This part joins the two swinging arms that carry the drive wheels of a small indoor robot, and is their common pivot. Measure from its middle, x along its axis.

It turns in two nylon bushes of 16.2 mm bore, centred at x ±172, by about 8° down and 5° up. Outside them, from x ±183 to ±208, the arms grip it in split bores of 16.1 mm. A vertical M5 screw passes through each arm and this part at x ±195.5.

Each tyre runs at x ±258, 66 mm below the axis and 92 mm behind it, can push with 114 N along the travel and carries up to 150 N. In a turn on the spot the two push opposite ways. The arms must stand level with each other. Floors are dry but get wiped. We need ten a year.

The bushes fix the outside at 16 mm, so wall, length and material are left to choose. I take 304 tube with a 2 mm wall: it does not rust in the bushes and needs no coating that would wear.

Push and load together make 188 N. At a bush that gives 188 × 86 = 16.2 N m; on 275 mm³ that is 59 MPa. At the screw hole 11.8 N m remain. Even with the hole on the stressed side, about 150 mm³ is left, so 79 MPa, against a yield of some 200. Opposed pushes add 114 × 66 = 7.5 N m of twist, and a load on one tyre alone adds up to 150 × 92 = 13.8 N m. Together that is at most 21.3 N m, or 39 MPa of shear. With the 79 MPa of bending it counts as √(79² + 3 × 39²) = 104 MPa, still about half the yield.

The tube is sawn to 416 mm, so that it ends with the arms' bores. Two 5.1 mm holes take the M5 screws as cross pins, so the arms cannot slip round. Both are drilled in one jig, because any angle between them would set one wheel higher than the other.

The model, in FreeCAD:

```python
"""Cross beam."""

import FreeCAD as App
import Part
from FreeCAD import Vector

TRACK = 516
AXLE_STEP = -33
SEAT_X = TRACK / 2 + AXLE_STEP
PIVOT_X = 172
BEAM_D = 16
BEAM_WALL = 2
BLOCK_W = 18
BUSH_FLANGE = (26, 1.5)
END_FLOAT = 0.5
NOSE_W = 25
NOSE_IN = PIVOT_X + BLOCK_W / 2 + BUSH_FLANGE[1] + END_FLOAT - SEAT_X
NOSE_X = NOSE_IN + NOSE_W / 2
PINCH_HOLE = 5.1
BEAM_L = 2 * (SEAT_X + NOSE_IN + NOSE_W)
PINCH_X = (-SEAT_X - NOSE_X, SEAT_X + NOSE_X)

# Tube drawn along Z, then turned to lie along X with its seam on the +Y side,
# clear of the pinch holes
base = Vector(0, 0, -BEAM_L / 2)
beam = Part.makeCylinder(BEAM_D / 2, BEAM_L, base)
beam = beam.cut(Part.makeCylinder(BEAM_D / 2 - BEAM_WALL, BEAM_L, base))
beam = beam.rotated(Vector(0, 0, 0), Vector(1, 1, 1), 120)

for x in PINCH_X:
    beam = beam.cut(Part.makeCylinder(PINCH_HOLE / 2, BEAM_D + 2, Vector(x, 0, -BEAM_D / 2 - 1)))

result = beam
Part.show(result)
```
